In the gear train of a small servo, this wheel takes the drive from a hardened nine-tooth pinion of module 0.4, shifted out by 0.4 module, on an axis 9.45 mm away, and slows it about 4.2 times. It passes up to 0.7 N m at stall to a second pinion, which is pressed into its centre with a ground seat of 5.53 mm. With z = 0 on the top of the output gear that turns beneath it, the driving teeth reach from -0.7 to 2.45 mm and a fixed bush stands at 2.4 mm; the output shaft, 6.4 mm across, stands 11.25 mm from the wheel's axis, everything is greased, and the yearly need is 100,000.

Nine teeth times 4.2 gives 38. At module 0.4 the plain centre distance is 0.4 x 47 / 2 = 9.4 mm, 0.05 mm short of what the axes ask. The wheel is therefore shifted in by only 0.275 module against the pinion's 0.4, and the difference makes up the gap. It comes to 15.8 mm across and clears the output shaft by 0.16 mm.

At stall the teeth carry 0.7 / 0.0076 = 92 N on a small, hard pinion. Soft flanks would wear quickly, so the wheel is 16MnCr5, hobbed and then case-hardened.

It is 1.8 mm thick. Placed from z = 0.5 to 2.3, it stays clear of the output gear and of the bush while the driving pinion covers its whole face.

The bore is ground to 5.5 mm after hardening, because the press fit has only 0.03 mm of interference and heat treatment would upset it. A lead-in at one end starts the pinion straight.

The model, in CadQuery:

```python
"""Third wheel, drawn upside down: z = 0 here is its upper face, 2.3 mm above the output gear, and the bore's lead-in faces that gear."""

from math import acos, cos, pi, radians, sin, tan
import cadquery as cq

LEAD_IN = 0.3
STAGE_2 = (0.3, 12, 51)
STAGE_3 = (0.4, 9, 38)  # the nearest hob's module
PRESSURE_ANGLE, SHIFT, BACKLASH = 20, 0.4, 0.025  # pinions are shifted out, wheels in; each tooth is thinned


def centres(stage):
    module, pinion, wheel = stage
    return module * (pinion + wheel) / 2


WHEEL_3_SHIFT = (centres(STAGE_2) - centres(STAGE_3)) / STAGE_3[0] - SHIFT  # stages 2 and 3 share their centres
WHEEL_3_H = 1.8
STUB_3 = 5.5


def polar(radius, angle):
    return radius * cos(angle), radius * sin(angle)


def tip_d(module, teeth, shift):
    return module * (teeth + 2 + 2 * shift)


def toothed(module, teeth, shift):
    """Outline of an involute gear, with a tooth on +x."""
    alpha, pitch_r, tip_r = radians(PRESSURE_ANGLE), module * teeth / 2, tip_d(module, teeth, shift) / 2
    base_r, root_r = pitch_r * cos(alpha), tip_r - 2.25 * module
    thickness = module * (pi / 2 + 2 * shift * tan(alpha)) - BACKLASH
    start_r = max(base_r, root_r)
    radii = [start_r + (tip_r - start_r) * (k / 4) ** 1.5 for k in range(5)]
    halves = [thickness / (2 * pitch_r) + tan(alpha) - alpha - tan(acos(base_r / r)) + acos(base_r / r) for r in radii]
    flank = list(zip(radii, halves))
    pitch = 2 * pi / teeth

    outline = cq.Workplane("XY").moveTo(*polar(root_r, -halves[0]))
    for k in range(teeth):
        a = k * pitch
        rising = [polar(r, a - half) for r, half in flank]
        falling = [polar(r, a + half) for r, half in reversed(flank)]
        outline = (
            outline.lineTo(*rising[0])
            .spline(rising[1:], includeCurrent=True)
            .threePointArc(polar(tip_r, a), falling[0])
            .spline(falling[1:], includeCurrent=True)
            .lineTo(*polar(root_r, a + halves[0]))
            .threePointArc(polar(root_r, a + pitch / 2), polar(root_r, a + pitch - halves[0]))
        )
    return outline.close()


def seat(d, mouth, floor, lead=LEAD_IN):
    """A blind bore about z with a lead-in at its mouth."""
    step = lead if floor > mouth else -lead
    return (
        cq.Workplane("XZ")
        .polyline([(0, mouth), (d / 2 + lead * tan(radians(30)), mouth), (d / 2, mouth + step), (d / 2, floor), (0, floor)])
        .close()
        .revolve(360, (0, 0), (0, 1))
    )


shift = WHEEL_3_SHIFT
bore = STUB_3
height = WHEEL_3_H

module, _, teeth = STAGE_3
result = toothed(module, teeth, shift).extrude(height).cut(seat(bore, height, 0, LEAD_IN / 2))
```
